This hub carries a crawler's wheel well outside its hull, so that the track suits round pipes. Quantity: 600 a year, four to a machine.

Take the wheel's mounting face as zero and measure inward. The wheel has a 22 mm centre bore in a web 14 mm thick, and six M5 screws on a 34 mm circle. The axle is 15 mm thick and ends 5.5 mm outside zero, where a screw and washer clamp the hub; the washer's face lies 6 mm outside. A 5 x 5 mm key lies from 27 to 52.

At 56 the hub presses on a 20 mm seal sleeve. Round that sleeve stands the fixed seal carrier: 33 mm across from 57 to 63.5, and 55 mm behind that. Grit must not be thrown straight at its seal.

Peak torque is 15 N m. A lift arm passes 33 mm from the axle's centre. People carry the machine, so keep each hub under 0.3 kg.

The mass limit picks the material. In 6061-T6 this hub weighs about 0.22 kg; in steel it would be 0.65. The key presses with 2000 N on 20 x 2 mm, or 50 MPa, which the aluminium bears easily.

It is turned from bar. The body is 45 mm across, which leaves 3 mm outside the six M5 threads and stays clear of the lift arm. The threads are 12 mm deep. A spigot of 21.96 mm, 6 mm long, centres the wheel, so the screws only clamp. It ends 0.5 mm beyond the axle, and the washer bears on it.

At the inner end a recess of 34 mm, 6.5 deep, reaches over the seal carrier's nose with 0.5 mm of room all round. Grit has to turn a corner to reach the seal. The keyway runs through the whole bore. An M5 set screw at 52, a quarter turn from the key, takes up the play on the axle.

The model, in FreeCAD:

```python
"""Wheel spacer: the hub between axle and wheel. Z counts outward along the axle from the middle of the crawler's body;
the wheel's mounting face, zero in the brief, is at Z = 121, so a place that the brief measures inward is at 121 less that figure."""

import FreeCAD as App
import Part
from FreeCAD import Vector
from math import cos, radians, sin, tan

TYRE_X = 115
WEB_FROM = 6
STUD_R = 17
SPIGOT_D = 22
SPACER_D, SPACER_X, SET_SCREW_X = 45, 58.5, 69
AXLE_D = 15
TRACK_X = (52, 65)
AXLE_KEYWAY = (5, 9.8)
FIT = 0.04
PITCH = {5: 0.8}
MY = Vector(0, -1, 0)
PZ = Vector(0, 0, 1)


def polar(r, angle):
    return r * cos(radians(angle)), r * sin(radians(angle))


def circle_of(r, count, first=0):
    return [polar(r, first + k * 360 / count) for k in range(count)]


def turn(profile):
    """A round piece from its profile (r, z)."""
    points = [Vector(r, 0, z) for r, z in profile]
    face = Part.Face(Part.makePolygon(points + points[:1]))
    return face.revolve(Vector(0, 0, 0), PZ, 360)


def tapped(d, depth):
    """The tool for a blind tapped hole, down from the origin: the thread, then the drill that goes before the tap, with its point."""
    core = d - PITCH[d]
    deep = depth + 1.5 * PITCH[d] + 0.1
    point = core / 2 * tan(radians(20))
    return turn([(0, 0), (d / 2, 0), (d / 2, -depth), (core / 2, -depth), (core / 2, -deep), (0, -deep - point)])


STUDS = circle_of(STUD_R, 6, 30)
SPACER_END = TYRE_X + WEB_FROM
TOP = SPACER_END + 6

# The turned profile, with a lead-in chamfer on each square outside corner
edge = 0.4
outer, spigot, recess, bore = SPACER_D / 2, (SPIGOT_D - FIT) / 2, 34 / 2, AXLE_D / 2
spacer = turn([
    (outer - edge, SPACER_X), (outer, SPACER_X + edge),
    (outer, SPACER_END - edge), (outer - edge, SPACER_END),
    (spigot, SPACER_END),
    (spigot, TOP - edge), (spigot - edge, TOP),
    (bore + edge, TOP), (bore, TOP - edge),
    (bore, TRACK_X[1] + edge), (bore + edge, TRACK_X[1]),
    (recess, TRACK_X[1]),
    (recess, SPACER_X + edge), (recess + edge, SPACER_X),
])

# Keyway
width, reach = AXLE_KEYWAY
spacer = spacer.cut(Part.makeBox(reach - AXLE_D / 4, width, TOP - TRACK_X[1], Vector(AXLE_D / 4, -width / 2, TRACK_X[1])))

# Wheel studs
stud = tapped(5, 12)
for x, y in STUDS:
    spacer = spacer.cut(stud.translated(Vector(x, y, SPACER_END)))

# Set screw, through to the bore
spacer = spacer.cut(Part.makeCylinder(5 / 2, (SPACER_D - AXLE_D) / 2 + 0.6, Vector(0, SPACER_D / 2, SET_SCREW_X), MY))

result = spacer
Part.show(result)
```
